A drone's arm starts as a round stub, held between two frame plates by two clamps 37 mm apart. This part is the upper half of a clamp. Heights are from the stub's axis.

- Stub: 35 mm outside diameter, with a hole at its top for a 4 × 6 mm dowel that stops it from rolling. The dowel must not work out upward.
- Lower half: top face 0.3 mm below the axis, with M4 threads 23 mm to each side.
- Top plate: underside 21 mm above the axis, 1.5 mm thick, with M4 clearance holes 15 mm to each side. It is screwed to this part.
- Worst load: at full thrust the stub pushes up with 2.0 kN.
- Outdoor use; 2,400 a year.

The upward push sets the fixing: 2.0 kN over two M4 bolts is 1.0 kN each, or 114 MPa on 8.8 mm². I mill the cap from 6061-T6 flat bar, 12 mm thick along the stub.

Its lower face stops 0.3 mm above the axis. With the lower half's own 0.3 that leaves a gap of 0.6, so the bolts squeeze the tube before the faces can meet.

The ears are cut down to 11 mm above the axis. A 4 mm bolt head then ends at 15, well under the top plate. Between the ears the block keeps its full 21 mm height and carries the plate on two M4 threads, 7.6 mm deep. Their drill stops about 0.7 mm short of the bore, so they cannot go deeper.

The dowel hole runs straight through the crown, which is 3.5 mm thick. That is the weakest section, and a proof load must confirm it. The dowel ends flush and the top plate covers it.

The model, in OpenSCAD:

```openscad
// Clamp cap. The origin is on the stub's axis, which runs along z; y points up.

$fn = 96;
eps = 0.01;

M4_CLEAR = 4.5;

TUBE_D = 35;
CLAMP_H = 21;
CLAMP_W = 54;
CLAMP_T = 12;
CLAMP_GAP = 0.3;
CLAMP_BOLT = 23;
CAP_EAR = 11;
CAP_HALF = 19;
CAP_SCREW = 15;
CAP_TAP = 7.6;
DOWEL_D = 4;  // it stops the stub from rolling

module pair(x, y) {
    for (side = [-1, 1])
        translate([side * x, y, 0])
            children();
}

module clamp_side() {
    difference() {
        translate([-CLAMP_W / 2, CLAMP_GAP])
            square([CLAMP_W, CLAMP_H - CLAMP_GAP]);
        circle(d = TUBE_D, $fn = 192);
    }
}

// A hole along y, right through the cap
module through_hole(d) {
    rotate([90, 0, 0])
        cylinder(d = d, h = 2 * CLAMP_H + 2 * eps, center = true);
}

// A stepped blind hole, down from the top face
module screw_hole() {
    rotate([90, 0, 0])
        translate([0, 0, -eps]) {
            cylinder(r = 2, h = CAP_TAP + eps);
            cylinder(r = 1.65, h = CAP_TAP + 1.1 + eps);
        }
}

module cap() {
    difference() {
        linear_extrude(CLAMP_T, center = true)
            difference() {
                clamp_side();
                pair((CAP_HALF + CLAMP_W / 2 + eps) / 2, (CAP_EAR + CLAMP_H + eps) / 2)
                    square([CLAMP_W / 2 - CAP_HALF + eps, CLAMP_H - CAP_EAR + eps], center = true);
            }
        pair(CLAMP_BOLT, 0)
            through_hole(M4_CLEAR);
        pair(CAP_SCREW, CLAMP_H)
            screw_hole();
        through_hole(DOWEL_D);
    }
}

cap();
```
